Two opposed tapered roller bearings carry the pinion shaft of a car's axle drive. We need the piece between their inner rings. The nut at the shaft's end clamps inner rings and spacer together, and the bearings must end up with a preload that makes the shaft turn with 2 N m.

Taking the head bearing's inner face as datum, the tail bearing's inner face lies 57.5 mm away when set. Seats and bearings vary from unit to unit, and we don't want to measure and select a part for each one. The inner rings' end faces cover radii of 15 to 19 mm at the head and 14 to 18 mm at the tail. The shaft between is 29.7 mm across, and the housing leaves a 50 mm bore around it. The piece turns with the shaft in gear oil at up to 130 °C. Yearly need: 20,000.

A rigid spacer would have to be ground or selected for each unit. This one is made to collapse: the nut shortens it until the turning torque is right, and it keeps pushing back on both inner rings.

Mild steel S235 yields steadily without cracking. The piece is turned from tube about 1 mm longer than the 57.5 mm it occupies when set, which is the length shown.

The ends are plain rings of 30 mm bore and 34 mm outside, so they slide over the 29.7 mm shaft and bear fully on both inner rings. Their section of 201 mm² would need about 201 x 235 = 47 kN to yield. Off the middle, the wall swells to 37 mm outside and 33.2 mm inside. There the load path is bent, so this bulge folds before the straight wall gives. At 37 mm it stays well clear of the 50 mm bore.

CAD program (FreeCAD, mm):

```python
"""Spacer."""

import FreeCAD as App
import Part
from FreeCAD import Vector

HEAD_BEARING = 30, 72, 20.75, 19, 14, 29  # 31306
TAIL_BEARING = 28, 58, 20.25, 19, 16, 20.5  # 322/28 B
PINION_SHIM = (30.1, 42, 1.5)
HEAD_BACK = 85
TAIL_BACK = 182
HEAD_CONE = HEAD_BACK + PINION_SHIM[2]
SPACER_X = HEAD_CONE + HEAD_BEARING[3]
SPACER_L = TAIL_BACK - TAIL_BEARING[3] - SPACER_X
SPACER = [(15, 0), (17, 0), (17, 35), (18.5, 40), (18.5, 45), (17, 50), (17, SPACER_L),
          (15, SPACER_L), (15, 49.5), (16.6, 44.5), (16.6, 40.5), (15, 35.5)]  # between the cones, as collapsed by the nut

profile = Part.makePolygon([Vector(r, 0, z) for r, z in SPACER + SPACER[:1]])
result = Part.Face(profile).revolve(Vector(0, 0, 0), Vector(0, 0, 1), 360)

Part.show(result)
```
